A hairpin spring of 0.3 mm wire needs a fixed bearing on a small brake's circuit board. One leg of the spring comes up from below through a 0.9 mm plated hole in the 0.8 mm board, and must swivel there by about 18° each time the brake changes state. Once fitted, the end of the leg is bent over above the bearing, so that it can't slip out. The spring pushes sideways with 0.4 N. The bearing stays dry inside a closed housing, and we need 96 a year.

The wire has to turn freely without sawing at the board, so it gets a metal tube that is soldered into the plated hole. Brass C360 solders well and is easily drilled and turned at this size.

The bore is 0.4 mm, which gives the 0.3 mm wire 0.1 mm of play. The tail is 0.8 mm across, for a solder gap in the 0.9 mm hole, and 1.1 mm long, so that 0.3 mm shows below for the joint. A 1.2 mm head stands on the board and sets the height.

The head is 1.3 mm high. With the tail it guides the wire over 2.4 mm, where 0.4 N presses with only 0.6 MPa.

The model, in CadQuery:

```python
"""Spring eyelet."""

import cadquery as cq

BOARD_T = 0.8
POST_D = 1.2
POST_TAIL = 0.8
POST_UNDER = 0.3
EYELET_H = 1.3
SPRING_HOLE = 0.4

head = cq.Workplane("XY").circle(POST_D / 2).circle(SPRING_HOLE / 2).extrude(EYELET_H)
tail = cq.Workplane("XY").circle(POST_TAIL / 2).circle(SPRING_HOLE / 2).extrude(-(BOARD_T + POST_UNDER))

result = head.union(tail)
```
